A 400 N gas spring holds up the lid of a centrifuge, and this part connects its upper end to the lid. Taking the lid's underside as the datum, the spring's 6 mm pin lies across the machine, 13 mm below it, in a clevis with a 6 mm slot and an end of 6 mm radius; as the lid opens, the spring swings from 13 degrees forward of square to 58 degrees behind it. The lid offers two M5 threads, 19 mm in front of the pin and 19 mm behind it, the closed lid leaves only 6 mm above the deck, and what hangs lower must pass a deck slot 19 mm wide and 52 mm long, centred 2 mm behind the pin; 800 a year.

The spring pushes on a pin well below the lid, while the fixing has to fit into a 6 mm gap. That gives a thin flange with a lug in its middle. I mill both from one bar of mild steel, so that no weld lies in the path of the load, and zinc plate it.

The flange is 54 x 20 mm and 4 mm thick, which leaves 2 mm above the deck. Its screws are countersunk, since raised heads would use up that gap.

The lug is 5.6 mm thick and has 0.2 mm of play on each side in the clevis. Its hole is 6.1 mm for the 6 mm pin. From the pin to the flange there are 9 mm, so the clevis, with its 6 mm radius, turns with 3 mm to spare.

The lug is 12 mm wide in the direction of the swing. With the lid open, its foot bends with 400 x sin 58° x 9 / (5.6 x 12² / 6) = 23 MPa, which mild steel bears easily.

The model, in OpenSCAD:

```openscad
// Strut bracket, drawn upside down: z = 0 is the lid's underside, and z points down from it.
// LID_Z and the second figure of STRUT_TOP, the pin's, are heights above the bench.

$fn = 96;
eps = 0.01;

LID_Z = 322;
STRUT_TOP = [521, 309];
STRUT_HOLE = 19;
LUG_PLATE = [54, 20, 4];
LUG_T = 5.6;
LUG_R = 6;
LUG_H = LID_Z - STRUT_TOP[1];

PLATE_R = 2;
LUG_HOLE_D = 6.1;
SCREW_D = 5.5;
SCREW_HEAD_D = 11.2;


module lug_outline() {
    hull() {
        translate([-LUG_R, 0]) square([2 * LUG_R, LUG_H]);
        translate([0, LUG_H]) circle(r = LUG_R);
    }
}

// Through hole with a 90 degree countersink, from its own z = 0 towards negative z.
module countersink_hole(d, head_d, depth) {
    sink = (head_d - d) / 2;
    translate([0, 0, -depth - eps]) cylinder(d = d, h = depth + 2 * eps);
    translate([0, 0, -sink]) cylinder(r1 = d / 2, r2 = head_d / 2 + eps, h = sink + eps);
}

difference() {
    union() {
        linear_extrude(LUG_PLATE[2])
            offset(r = PLATE_R) offset(delta = -PLATE_R)
                square([LUG_PLATE[0], LUG_PLATE[1]], center = true);
        rotate([90, 0, 0])
            linear_extrude(LUG_T, center = true) lug_outline();
    }
    translate([0, 0, LUG_H]) rotate([90, 0, 0])
        cylinder(d = LUG_HOLE_D, h = 2 * LUG_T, center = true);
    for (x = [-STRUT_HOLE, STRUT_HOLE])
        translate([x, 0, LUG_PLATE[2]])
            countersink_hole(SCREW_D, SCREW_HEAD_D, LUG_PLATE[2]);
}
```
